When a two-wheel unit hangs from a crane, its swing frame must stop tipping at about 3° to the block it pivots on. The stop sits on the inner face of the frame's side plate, 135 mm from the pivot axis. The block's lower edge runs parallel to that axis; at 3° it comes down to 56.5 mm below the axis, 122 mm out. Guide rods of 75 mm hang beside it, 72 mm from the axis and 112 mm to either side of the middle. On the floor the stop stays untouched. Setting the 1.4 t unit down on one wheel loads it with about 46 kN. There are 192 to make a year.

A plain block of plate does this, welded to the side plate with its upper edge 56.5 mm below the pivot axis. It is plasma-cut from 30 mm S355, so it reaches from 135 mm in to 105 mm and catches the block's edge at 122 mm.

The block is 160 mm long and 40 mm high. Its ends, 80 mm from the middle, pass the guide rods with about 8 mm to spare when level, and nearly 5 mm at full tilt. A relief of 90 × 16 mm in the upper edge leaves two horns, each 35 mm wide, and these meet the pivot block. The block's edge bears on them along a line: 46,000 / (2 × 35) = 657 N/mm, so it beds in within two millimetres. Under the relief 24 mm of height remain, which ties the horns into one piece to place and weld.

The upper edge needs no machining: a millimetre of error at a lever of 122 mm shifts the stop by half a degree.

The length allows for such errors too. A block of 170 mm would pass the guide rods by just over 1 mm at full tilt. That half degree more would leave it 0.7 mm, and if it sat a millimetre to one side, it would then touch one. At 160 mm, about 3.5 mm remain with both errors.

The model, in CadQuery:

```python
"""Rocker stop."""

import cadquery as cq

STOP_PAD, STOP_RELIEF = (160, 40, 30), (90, 16)  # Any longer, and its ends come too near the guide rods at full tilt


def make_rocker_stop():
    """Its two horns meet the pivot block; their tops, on y = 0, lie 56.5 mm below the pivot axis."""
    relief = (
        cq.Workplane("XY")
        .box(STOP_RELIEF[0], 2 * STOP_RELIEF[1], STOP_PAD[2])
        .edges("|Z")
        .fillet(10)
    )
    pad = cq.Workplane("XY").box(*STOP_PAD).translate((0, -STOP_PAD[1] / 2, 0))
    return pad.cut(relief)


result = make_rocker_stop()
```
